**Holder for one exchangeable tool on the back of a robot**
- The tool stands on a foot 40 wide and 10 thick, made under size. It slides in from the upper end and must come out the same way, by a steady pull.
- The holder lies on a 6 mm plate that slopes at 43°. Along the slope from the holder's middle, the plate has M5 threads at −60 and +60, and a 9 mm hole at +78; plus is uphill.
- A bought M8 x 16 spring plunger with a ball, 30 to 60 N, is to keep the tool in while driving.
- A 3 mm steel plate on top overlaps the foot. Its M4 holes are at −70, 0 and +80, 25 mm to either side.
- Neighbouring holders stand 140 mm away, middle to middle.
- Rain and grit; many tool changes. 90 a year.

Gravity does half of the work on a 43° slope: the foot slides down a groove to a closed end, and only has to be stopped from bouncing back up.

The cradle is milled from 6061 bar, 190 x 60 x 20. It is left bare; how it wears under the feet and grit is to be tested.

- The groove is 40 wide and 10 deep, open uphill. It has the foot's nominal size, so all clearance must come from the foot. The closed end has 12 mm corners, which the foot has to match. Without a drain, rain stands in this end, and grit packs below the foot until the ball no longer comes up behind it; the foot has only 0.6 mm to spare. A slot 8 wide through the middle of the 10 mm end wall, down to the groove's floor, lets both out.
- The 10 mm walls beside it take the cover's M4 threads in their middle.
- The 10 mm floor takes two countersunk M5 screws, so nothing stands in the foot's way.
- The plunger is screwed through the floor at +78. Its ball rises 1.5 mm behind the foot, and its tail fits in the plate's hole. For this the foot's designer is asked for a length of 162, which leaves the foot 0.6 mm of play, and for a 2 mm chamfer of 45° under both ends. A square edge would meet the 4.5 mm ball only 0.75 mm above its middle: the pull would be 2.8 times the spring's force, 85 to 170 N, even without friction, and with it the foot all but jams. With the chamfer and a friction of 0.15 it is 1.9 times, 55 to 115 N.

The part in OpenSCAD (millimetres):

```openscad
// Tool cradle. A tool's foot, 40 x 10, slides down the groove under the keeper, and a ball springs up behind it.

$fn = 96;
eps = 0.01;

PITCH = 0.7;  // M4
CLEAR = 5.5;  // M5

function grid(xs, ys) = [for (x = xs, y = ys) [x, y]];
function both(size) = [-size, size];

CRADLE_SCREWS = grid(both(60), [0]);
CRADLE = [190, 60, 20];
CRADLE_FLOOR = 10;
KEEPER_SCREWS = grid([-70, 0, 80], both(25));
DETENT = [78, 0];

module window(x0, x1, y0, y1, radius = 0) {
    translate([x0 + radius, y0 + radius])
        offset(r = radius)
            square([x1 - x0 - 2 * radius, y1 - y0 - 2 * radius]);
}

// Cuts from z0 up through the top face.
module pocket(z0) {
    translate([0, 0, z0])
        linear_extrude(CRADLE[2] - z0 + eps)
            children();
}

// Holes going down from the face at height z.
module drill(points, z, across, depth) {
    for (p = points)
        translate([p[0], p[1], z - depth])
            cylinder(h = depth + eps, d = across);
}

// 45 degree cones going down from the face at height z.
module lead_in(points, z, across, size = 0.5) {
    for (p = points)
        translate([p[0], p[1], z - size - 0.5])
            cylinder(h = size + 0.5 + eps, r1 = across / 2 - 0.5, r2 = across / 2 + size + eps);
}

// Blind threads, drilled three pitches deeper.
module tap(points, z, size, depth) {
    drill(points, z, size - PITCH, depth + 3 * PITCH);
    drill(points, z, size, depth);
}

module countersink(points, z, size, depth) {
    drill(points, z, CLEAR, depth);
    lead_in(points, z, CLEAR, (2.24 * size - CLEAR) / 2);  // ISO 10642 head
}

difference() {
    linear_extrude(CRADLE[2])
        window(-CRADLE[0] / 2, CRADLE[0] / 2, -CRADLE[1] / 2, CRADLE[1] / 2, 6);

    pocket(CRADLE_FLOOR) window(-85, 120, -20, 20, 12);
    pocket(CRADLE_FLOOR) window(-100, -80, -4, 4);  // lets rain and grit out of the closed end
    countersink(CRADLE_SCREWS, CRADLE_FLOOR, 5, CRADLE_FLOOR + eps);
    drill([DETENT], CRADLE_FLOOR, 8, CRADLE_FLOOR + eps);  // M8
    tap(KEEPER_SCREWS, CRADLE[2], 4, 10);
}
```
